1,600 a year are needed, two for each rotary actuator: one piece that closes either end of the output's bearing bore and keeps grease in. Measure from the housing's seat face, outward positive.

- Housing: bore 72 mm; recess 97.4 mm across and 4 deep; six M5 threads on an 85 mm circle, 9.5 deep.
- At -3.5 it meets a bearing's outer ring, 72 outside and 65 inside, at the front. At the rear a wave spring, 64 to 71 mm across, bears at the same place.
- Output hub: 48 mm, turning, ending at +9.
- Lip seal: 48 x 62 x 7.
- Axial push outward: about 280 N.
- Nothing may catch on the machine's parts that pass the outer face.

The seal must run true to the hub, so spigot, seal seat and bore are turned in one chucking, from 6061 bar. The outer face and screw holes follow.

The spigot is 71.96 mm across and 3.5 long, which puts its end exactly where bearing or spring needs it. The seal's 62 mm seat opens in that end and leaves a ring about 4 mm wide between its chamfers for the spring to bear on. The seat is 8.5 deep for the 7 mm seal, with 4 mm of metal outside it. There the bore is 49, 0.5 mm clear of the hub.

The flange is 97 across, so it drops into its recess, and 9 thick, flush with the hub. Counterbores 5.3 deep sink the M5 heads by 0.3. The 3.7 mm left under each head is ample for 280 / 6 = 47 N a screw, and an M5 x 12 then reaches 8.3 mm into the housing.

The part in OpenSCAD (millimetres):

```openscad
// Flange.

$fn = 180;

EDGE = 0.5; // chamfer on edges, and lead-in of seats
SMALL_EDGE = 0.3;
HOUSING_D = 75;
RECESS_DEPTH = 4;
RECESS_Y = HOUSING_D / 2 - RECESS_DEPTH;
BEARING_D = 72;
BEARING_W = 12;
BEARING_Y = 18; // inner face of the front bearing, which abuts its flange
FLANGE_D = 97;
FLANGE_PROUD = 5;
FLANGE_BORE = 49;
HUB_Y = HOUSING_D / 2 + FLANGE_PROUD;
FLANGE_T = HUB_Y - RECESS_Y;
FLANGE_PCD = 85;
FLANGE_SCREWS = 6;
FLANGE_HOLE = 5.5;
FLANGE_CBORE_D = 9;
FLANGE_CBORE_DEPTH = 5.3;
FLANGE_SPIGOT_D = BEARING_D - 0.04;
FLANGE_SPIGOT_L = RECESS_Y - BEARING_Y - BEARING_W;
HUB_SEAL_D = 62;
HUB_SEAL_SEAT = 8.5;

eps = 0.01;

// Half the section of the flange, as (radius, z) points.
module half_section() {
    polygon([
        // spigot
        [HUB_SEAL_D / 2 + EDGE, -FLANGE_SPIGOT_L],
        [FLANGE_SPIGOT_D / 2 - EDGE, -FLANGE_SPIGOT_L],
        [FLANGE_SPIGOT_D / 2, -FLANGE_SPIGOT_L + EDGE],
        [FLANGE_SPIGOT_D / 2, 0],
        // rim
        [FLANGE_D / 2 - SMALL_EDGE, 0],
        [FLANGE_D / 2, SMALL_EDGE],
        [FLANGE_D / 2, FLANGE_T - SMALL_EDGE],
        [FLANGE_D / 2 - SMALL_EDGE, FLANGE_T],
        // bore
        [FLANGE_BORE / 2 + SMALL_EDGE, FLANGE_T],
        [FLANGE_BORE / 2, FLANGE_T - SMALL_EDGE],
        [FLANGE_BORE / 2, HUB_SEAL_SEAT - FLANGE_SPIGOT_L],
        // seal seat
        [HUB_SEAL_D / 2, HUB_SEAL_SEAT - FLANGE_SPIGOT_L],
        [HUB_SEAL_D / 2, -FLANGE_SPIGOT_L + EDGE]
    ]);
}

// A counterbored screw hole with a chamfered mouth.
module screw_hole() {
    translate([0, 0, -eps])
        cylinder(d = FLANGE_HOLE, h = FLANGE_T + 2 * eps);
    translate([0, 0, FLANGE_T - FLANGE_CBORE_DEPTH])
        cylinder(d = FLANGE_CBORE_D, h = FLANGE_CBORE_DEPTH + eps);
    translate([0, 0, FLANGE_T - SMALL_EDGE])
        cylinder(r1 = FLANGE_CBORE_D / 2,
                 r2 = FLANGE_CBORE_D / 2 + SMALL_EDGE + eps,
                 h = SMALL_EDGE + eps);
}

module flange() {
    difference() {
        rotate_extrude() half_section();
        for (k = [0 : FLANGE_SCREWS - 1])
            rotate([0, 0, 360 * k / FLANGE_SCREWS])
                translate([FLANGE_PCD / 2, 0, 0])
                    screw_hole();
    }
}

flange();
```
